Motor leads in a robot hand pass through a milled aluminium plate, and its edges must not chafe them. The plate is 5 mm thick. It has three equal windows, 15 × 6.5 mm with corner radii of 2.6 mm, and each needs a lining.

Up to two leads of 1.6 mm go through a window. Their plugs, no more than 9 × 3 mm, are pushed through after the lining is in. The lining goes in from the plate's back face, where it may stand 1.5 mm proud; at the front it must end flush. The leads move a little when a finger is exchanged, and otherwise lie still. It is dry inside, and nothing loads the part. With three in a hand we need 600 a year.

The lining's own wall decides whether the plug still passes, so it is kept to 1 mm. The outside is 14.7 × 6.2 mm, which leaves 0.15 mm all round for adhesive. The opening is then 12.7 × 4.2 mm, and a 9 × 3 mm plug goes through.

The body is 5 mm long and ends flush with the plate's front. At the back a flange, 1 mm thick and 1 mm wider all round, sets the depth and covers the window's edge.

Both mouths of the opening are rounded by 0.6 mm, because a lead bends there as it leaves. That is the most important feature for the insulation.

PA12 is smooth and tough enough for leads that hardly move. At 600 small pieces a year, powder printing needs no mould, and many fit in one build.

The model, in build123d:

```python
"""Grommet. Lines a lead window of the chassis; its flange lies on z = 0."""

from build123d import *

CHASSIS_FRONT = 13.6
CHASSIS_BACK = 18.6
LEAD_WINDOW = (15, 6.5)
WINDOW_R = 2.6
GROMMET_WALL, GROMMET_PLAY = 1, 0.15

w, h, r = LEAD_WINDOW[0] - 2 * GROMMET_PLAY, LEAD_WINDOW[1] - 2 * GROMMET_PLAY, WINDOW_R - GROMMET_PLAY
with BuildPart() as grommet:
    for grow, length, mode in ((0, CHASSIS_FRONT - CHASSIS_BACK, Mode.ADD), (GROMMET_WALL, GROMMET_WALL, Mode.ADD), (-GROMMET_WALL, CHASSIS_BACK, Mode.SUBTRACT)):
        with BuildSketch():
            RectangleRounded(w + 2 * grow, h + 2 * grow, r + grow)
        extrude(amount=length, both=mode is Mode.SUBTRACT, mode=mode)
    fillet([e for end in (0, -1) for e in grommet.faces().sort_by(Axis.Z)[end].inner_wires()[0].edges()], 0.6)

result = grommet.part
```
